This cover closes the electronics end of a robot's two largest joints, where people may brush against it. Heights are from the joint's output end. The Ø208 housing ends on a plane tilted 25° through z = 183 on the axis, with a 3 mm foam gasket that seals at 2 mm. Four M4 threads on a 180 mm circle, at 45° to the tilt's direction, lie in a plate at z = 224.85; the housing itself offers no threads. Boards, plugs and wires inside reach z = 240.5. It has to keep out dust and splashing water, come off with simple tools, and stay light. 120 a year are wanted.

I mould it in ABS with a 3 mm wall, in a simple two-part tool. 120 a year only just justify a mould, so nothing may need a slide: walls and screw wells all have at least 1° of draft along the joint's axis, and the slanted rim pulls the same way.

The top is at z = 250 with a 32 mm edge radius, which is kind to a hand. A shallow round inset, Ø127 × 5, still leaves its underside at z = 242, clear of the wires.

Four deep wells bring the screws down to the plate. Each ends in a 3 mm floor, about 8.4 mm wide, for the head and a sealing washer. The floors stop on the plate, so the rim stands 2 mm off the housing and the gasket is squeezed by a third whatever the screw torque. The sprue enters under the middle of the roof, so its 0.5 mm stump stays out of sight.

The model, in CadQuery:

```python
"""Large cap."""

import math
import cadquery as cq

SINK_T = 6.35
GASKET_GAP = 2
CAP_DRAFT = 1
CAP_FLOOR = 3
SPRUE_OVER_WALL, SPRUE_STUMP = 1.5, 0.5  # a cap's sprue is this much thicker than its wall, and is cut off this far from it
CAP_SCREWS = 4
CORNER_ANGLE = 45
CLEARANCE = {3: 3.4, 4: 4.5, 5: 5.5, 6: 6.6, 8: 9, 10: 11, 14: 15.5}

od, length = 208, 250
slant, slant_z, cap_top_d, cap_edge, cap_wall = 25, 183, 203, 32, 3
inset_d, inset, inset_blend, cap_pcd, cap_screw = 127, 5, 4, 180, (4, 10)
deck_z = 218.5


def cap_body(inside=0):
    """A cap's outer shape, or with `inside` the room under its wall."""
    top, r, r_top = length - inside, od / 2 - inside, cap_top_d / 2 - inside
    inset_r, lowest, draft = inset_d / 2 + inside / 2, slant_z - od / 2 * math.tan(math.radians(slant)), math.tan(math.radians(CAP_DRAFT))
    side = [(r + 5 * draft, lowest - 5), (r - (slant_z - lowest) * draft, slant_z), (r_top, top)]
    rim, foot = (inset_r + 0.7 * inset, top), (inset_r, top - inset)
    start = (0, lowest - 5)
    section = (
        cq.Sketch()
        .polygon([start, *side, rim, foot, (0, top - inset), start])
        .vertices(cq.selectors.NearestToPointSelector((r_top, top, 0)))
        .fillet(cap_edge - inside)
        .reset()
        .vertices(cq.selectors.NearestToPointSelector((*rim, 0)))
        .fillet(inset_blend - inside)
        .reset()
        .vertices(cq.selectors.NearestToPointSelector((*foot, 0)))
        .fillet(inset_blend + inside)
        .reset()
    )
    return cq.Workplane("XZ").placeSketch(section).revolve(360, (0, 0, 0), (0, 1, 0))


def cap_seat():
    """A large cap is screwed to the heat sink, a small one to posts; both stand on the housing's lugs."""
    return deck_z + SINK_T


def cap_wells(wall=0):
    """The wells of a cap's screws with their holes, or with `wall` the bosses round them."""
    m, seat, spread = cap_screw[0], cap_seat(), math.tan(math.radians(CAP_DRAFT))
    floor_d, height = 2 * m + 0.4 + 2 * wall, length + 1 - seat
    foot = [(0, 0), (floor_d, 0)] if wall else [(0, 0), (CLEARANCE[m], 0), (CLEARANCE[m], CAP_FLOOR), (floor_d, CAP_FLOOR)]
    profile = [*foot, (floor_d + 2 * spread * height, height), (0, height)]
    well = (
        cq.Workplane("XZ")
        .polyline([(d / 2, z) for d, z in profile])
        .close()
        .revolve(360, (0, 0, 0), (0, 1, 0))
        .val()
    )
    return (
        cq.Workplane("XY", origin=(0, 0, seat))
        .polarArray(cap_pcd / 2, CORNER_ANGLE, 360, CAP_SCREWS)
        .eachpoint(lambda place: well.moved(place))
    )


def sprue_stump():
    """Diameter and lower face of what stays of the sprue, under the middle of the roof."""
    return cap_wall + SPRUE_OVER_WALL, length - inset - cap_wall - SPRUE_STUMP


stump_d, stump_z = sprue_stump()
room = cap_body(cap_wall).cut(cap_wells(0.6 * cap_wall))
stump = cq.Workplane("XY", origin=(0, 0, stump_z)).circle(stump_d / 2).extrude(2 * SPRUE_STUMP)

# everything above the slanted joint face
above_slant = (
    cq.Workplane("XY")
    .box(2 * od, 2 * od, 2 * od, centered=(True, True, False))
    .translate((0, 0, GASKET_GAP))
    .rotate((0, 0, 0), (1, 0, 0), slant)
    .translate((0, 0, slant_z))
)

result = cap_body().cut(room).union(stump).intersect(above_slant).cut(cap_wells())
```
